Neck and head of a three-string electric lute.

- Datum: fingerboard's glue face at the nut's front; y to the head, x to treble, z up.
- Fingerboard: 37 mm wide at y 0, 43 at y -433.
- Truss rod: 6 x 9 x 360 from y 7 towards the body, 4 mm key.
- Body: pocket floor at z -26; four 3.5 x 35 screws, 20 x 36 about y -392, entering 17. The body's back is at z -44, and nothing may hang below it.
- Tuners: (-3, 125), (5, 87), (11, 51), keys at 18, 12 and 8°; 10 mm holes, 18 mm clamped, 40 x 29 flats behind.
- Strings leave the nut at z 7.5 and meet the posts 6 above the head.
- Carved ornament: face 28 x 22 at (-55, 170), facing 160°; socket 10 x 50 along 150°; M4 lock from behind, 42 in.
- Strap button, 11 high, behind the head at (-5, 20).
- Loads: strings 240 N, hand 100 N at the nut, ornament 12.3 Nm.
- 200 a year.

Straight-grained teak runs the length of the neck. It is routed from both faces and its back is shaped with a ball cutter, so there are no undercuts.

The head stays parallel to the glue face but 11 mm below it. The bass string then drops about 13 mm in 120 mm, some 6 degrees, which seats it in the nut without a guide. The head's back is at z -33, which leaves exactly the 11 mm that the strap button needs.

The head is 22 mm thick, so the 10.2 mm socket hole keeps 5.9 mm of wood on each side. The tuners clamp only 18 mm, so each sits in a pocket 4 mm deep.

Behind the nut a cove of 30 mm radius drops to the head and lets the key reach the truss rod. The neck is 15.5 mm deep near the nut and 17.5 mm near the heel. At the thin end, 6.5 mm remains under the 9 mm rod channel.

The part in FreeCAD (millimetres):

```python
"""Neck."""

import math

import FreeCAD as App
import Part
from FreeCAD import Vector

SCALE = 570
NUT_W = 37
NUT_T = 5
BODY_T = 42
CORNER_R, FIT = 5, 0.4  # routed corners, and the room round what lies in a recess
GLUE_Z = BODY_T + 2
BOARD_L = 433
BOARD_END_W = 43
HEEL_T = 26
BACK_AXIS_Z, BACK_FLARE_R = 4, 30  # the back is a cone about an axis over the glue face, flared at both ends
BACK_CONE = ((21.5, -288), (19.5, -22))  # radius, y
HEAD_Z, COVE_R = -11, 30  # the face lies so low that even the bass string breaks 6 degrees over the nut
HEAD_T, HEAD_R, HEAD_ROOT_Y = 22, 6, 8
JOINT_AT, JOINT_W, JOINT_HEADING = (-55, 170), 28, 160
HEAD_OUTSIDE = ((27.5, 28), (22, 80), (9, 134), (-16, 166))
HEAD_INSIDE = ((-31, 28), (-24.5, 65), (-26.5, 105), (-37, 137))
TRUSS_W = 6
TRUSS_H = 9
TRUSS_L = 360
TRUSS_Y = 7
NECK_PLATE_Y = 178
NECK_SCREWS = (20, 36)
TUNERS = ((-3, 125, 18, 50), (5, 87, 12, 15), (11, 51, 8, 0))
TUNER_SEAT_T, TUNER_POCKET, TUNER_POCKET_AT = 18, (40, 29, 6), (8, -0.5)  # each is sunk into the back of the headstock
TUNER_HOLE = 10
TUNER_LUG = (-6, -11)
TUNER_LUG_T = 2
FINIAL_HEADING = 150
GLUE_GAP = 0.2
SOCKET_D = 10
SOCKET_L = 50
SOCKET_SUNK = 1
LOCK_SCREW, LOCK_HEAD, LOCK_AT = (4, 12), 9, 42
BUTTON_H = 11
HEAD_BUTTON = (-5, 20)  # on the back of the headstock, so that the neck hangs level on the strap
NECK_SCREW = (3.5, 35)
BUTTON_SCREW = (3, 30)
TUNER_SCREW = (2.2, 9.5)
PILOT = {2.2: 1.6, 2.5: 1.8, 3: 2.1, 3.5: 2.5}
CLEAR = {2.2: 2.4, 2.5: 2.7, 3: 3.4, 3.5: 4, 4: 4.5}


def upright(x, y, heading, z=0):
    """The upright plane at x, y that faces along a heading."""
    a = math.radians(heading)
    return App.Placement(
        Vector(x, y, z),
        App.Rotation(
            Vector(-math.sin(a), math.cos(a), 0), Vector(0, 0, 1), Vector(math.cos(a), math.sin(a), 0), "ZXY"
        ),
    )


def from_below(x, y, z=0):
    """A place whose holes go up."""
    return App.Placement(Vector(x, y, z), App.Rotation(Vector(1, 0, 0), 180))


def corners(pitch, x, y, z):
    """The four holes of a rectangular pattern, from below."""
    return [from_below(x + i * pitch[0] / 2, y + j * pitch[1] / 2, z) for i, j in ((-1, -1), (1, -1), (1, 1), (-1, 1))]


def pair(pitch, y=0):
    return [(-pitch / 2, y), (pitch / 2, y)]


def board_width(y):
    return NUT_W - (BOARD_END_W - NUT_W) * y / BOARD_L


POCKET_Z = GLUE_Z - HEEL_T
HEAD_BACK_Z = HEAD_Z - HEAD_T
COVE_Y = NUT_T + 2 + (COVE_R ** 2 - (COVE_R + HEAD_Z) ** 2) ** 0.5
JOINT = upright(*JOINT_AT, JOINT_HEADING, HEAD_Z - HEAD_T / 2)
PLUG = upright(*JOINT_AT, FINIAL_HEADING, HEAD_Z - HEAD_T / 2)
LOCK = PLUG.multVec(Vector(0, 0, -LOCK_AT))
TUNER_PLACES = [
    App.Placement(Vector(x, y, HEAD_Z - TUNER_SEAT_T), App.Rotation(Vector(0, 0, 1), heading))
    for x, y, heading, _ in TUNERS
]
HEEL_HOLES = corners(NECK_SCREWS, 0, NECK_PLATE_Y - SCALE, -HEEL_T)


def pilot(screw, through):
    """Diameter and depth of the pilot hole for a screw that first passes through so much."""
    return PILOT[screw[0]], screw[1] - through + 0.5


def drill(body, places, d, depth):
    """Drilled holes, with their points, down the z axis of each place."""
    profile = [(0, 0), (d / 2, 0), (d / 2, -depth), (0, -depth - 0.3 * d), (0, 0)]
    bit = Part.Face(Part.makePolygon([Vector(x, 0, z) for x, z in profile])).revolve(
        Vector(0, 0, 0), Vector(0, 0, 1), 360
    )
    for place in places:
        bit.Placement = place
        body = body.cut(bit)
    return body


def spline(points):
    curve = Part.BSplineCurve()
    curve.interpolate(points)
    return curve.toShape()


def head_outline():
    ends = [JOINT.multVec(Vector(x, 0, 0)) for x in (-JOINT_W / 2, JOINT_W / 2)]
    ends = [Vector(p.x, p.y, HEAD_BACK_Z) for p in ends]
    root = [Vector(x, y, HEAD_BACK_Z) for x, y in pair(board_width(HEAD_ROOT_Y), HEAD_ROOT_Y)]
    outside = [Vector(x, y, HEAD_BACK_Z) for x, y in HEAD_OUTSIDE]
    inside = [Vector(x, y, HEAD_BACK_Z) for x, y in HEAD_INSIDE]
    return Part.Wire(
        [
            spline([*outside, ends[0]]),
            Part.makeLine(ends[0], ends[1]),
            spline([*inside, ends[1]]),
            Part.makeLine(inside[0], root[0]),
            Part.makeLine(root[0], root[1]),
            Part.makeLine(root[1], outside[0]),
        ]
    )


def back_profile():
    """What lies outside the neck's back, as radius (x) along the neck (y)."""
    (r0, y0), (r1, y1) = BACK_CONE
    length = math.hypot(r1 - r0, y1 - y0)
    ux, uy = (r1 - r0) / length, (y1 - y0) / length

    def flare(start, way, turn):
        """The point where a flare from an end of the cone has turned so far."""
        a = math.radians(turn)
        along, out = way * BACK_FLARE_R * math.sin(a), BACK_FLARE_R * (1 - math.cos(a))
        return Vector(start.x + along * ux + out * uy, start.y + along * uy - out * ux, BACK_AXIS_Z)

    heel, nut = [Vector(r, y, BACK_AXIS_Z) for r, y in BACK_CONE]
    return Part.Wire(
        [
            Part.Arc(flare(heel, -1, 75), flare(heel, -1, 37.5), heel).toShape(),
            Part.makeLine(heel, nut),
            Part.Arc(nut, flare(nut, 1, 40), flare(nut, 1, 80)).toShape(),
            Part.makeLine(flare(nut, 1, 80), flare(heel, -1, 75)),
        ]
    )


head = Part.Face(head_outline()).extrude(Vector(0, 0, HEAD_T))
head = head.makeFillet(HEAD_R, [e for e in head.Edges if isinstance(e.Curve, Part.BSplineCurve)])

board_corners = [*pair(BOARD_END_W, -BOARD_L), *pair(board_width(COVE_Y), COVE_Y)[::-1]]
board = Part.Face(Part.makePolygon([Vector(x, y, 0) for x, y in board_corners + board_corners[:1]])).extrude(
    Vector(0, 0, HEAD_BACK_Z)
)
board = board.makeFillet(
    CORNER_R, [e for e in board.Edges if e.BoundBox.ZLength > 1 and e.BoundBox.YMax < 1 - BOARD_L]
)

under_heel = Part.makeBox(
    2 * BOARD_END_W, BOARD_L, HEAD_T, Vector(-BOARD_END_W, BACK_CONE[0][1] - BOARD_L, -HEEL_T - HEAD_T)
)
cove = Part.makeCylinder(COVE_R, BOARD_END_W, Vector(0, 0, -BOARD_END_W / 2))
cove.Placement = App.Placement(Vector(0, COVE_Y, HEAD_Z + COVE_R), App.Rotation(Vector(0, 1, 0), 90))
back = Part.Face(back_profile()).revolve(Vector(0, 0, BACK_AXIS_Z), Vector(0, 1, 0), 360)

truss_r, truss_end = (TRUSS_W + FIT) / 2, TRUSS_Y - TRUSS_L
truss_sides = Part.makePolygon(
    [
        Vector(truss_r, truss_end, 0),
        Vector(truss_r, COVE_Y, 0),
        Vector(-truss_r, COVE_Y, 0),
        Vector(-truss_r, truss_end, 0),
    ]
)
truss_round = Part.Arc(
    Vector(-truss_r, truss_end, 0), Vector(0, truss_end - truss_r, 0), Vector(truss_r, truss_end, 0)
).toShape()
truss_channel = Part.Face(Part.Wire([*truss_sides.Edges, truss_round])).extrude(Vector(0, 0, -TRUSS_H))

neck = head.fuse(board).removeSplitter()
neck = neck.cut(under_heel).cut(cove).removeSplitter()
neck = neck.cut(back).cut(truss_channel)

tuner_pocket = Part.makeBox(
    TUNER_POCKET[0],
    TUNER_POCKET[1],
    HEAD_T,
    Vector(TUNER_POCKET_AT[0] - TUNER_POCKET[0] / 2, TUNER_POCKET_AT[1] - TUNER_POCKET[1] / 2, -HEAD_T),
)
tuner_pocket = tuner_pocket.makeFillet(TUNER_POCKET[2], [e for e in tuner_pocket.Edges if e.BoundBox.ZLength > 1])
tuner_hole = Part.makeCylinder(TUNER_HOLE / 2, 2 * HEAD_T, Vector(0, 0, -HEAD_T))
for place in TUNER_PLACES:
    tuner_pocket.Placement = place
    tuner_hole.Placement = place
    neck = neck.cut(tuner_pocket).cut(tuner_hole)

neck = drill(neck, [place * from_below(*TUNER_LUG) for place in TUNER_PLACES], *pilot(TUNER_SCREW, TUNER_LUG_T))
neck = drill(neck, HEEL_HOLES, *pilot(NECK_SCREW, POCKET_Z))
neck = drill(neck, [from_below(*HEAD_BUTTON, HEAD_BACK_Z)], *pilot(BUTTON_SCREW, BUTTON_H))
neck = drill(
    neck,
    [PLUG * App.Placement(Vector(0, 0, SOCKET_SUNK), App.Rotation())],
    SOCKET_D + GLUE_GAP,
    SOCKET_L + 2 * SOCKET_SUNK,
)

lock_at = Vector(LOCK.x, LOCK.y, HEAD_BACK_Z)
lock_hole = Part.makeCylinder(CLEAR[LOCK_SCREW[0]] / 2, HEAD_T / 2, lock_at)
lock_sink = Part.makeCone(LOCK_HEAD / 2, 0, LOCK_HEAD / 2, lock_at)
neck = neck.cut(lock_hole.fuse(lock_sink))

result = neck
Part.show(result)
```
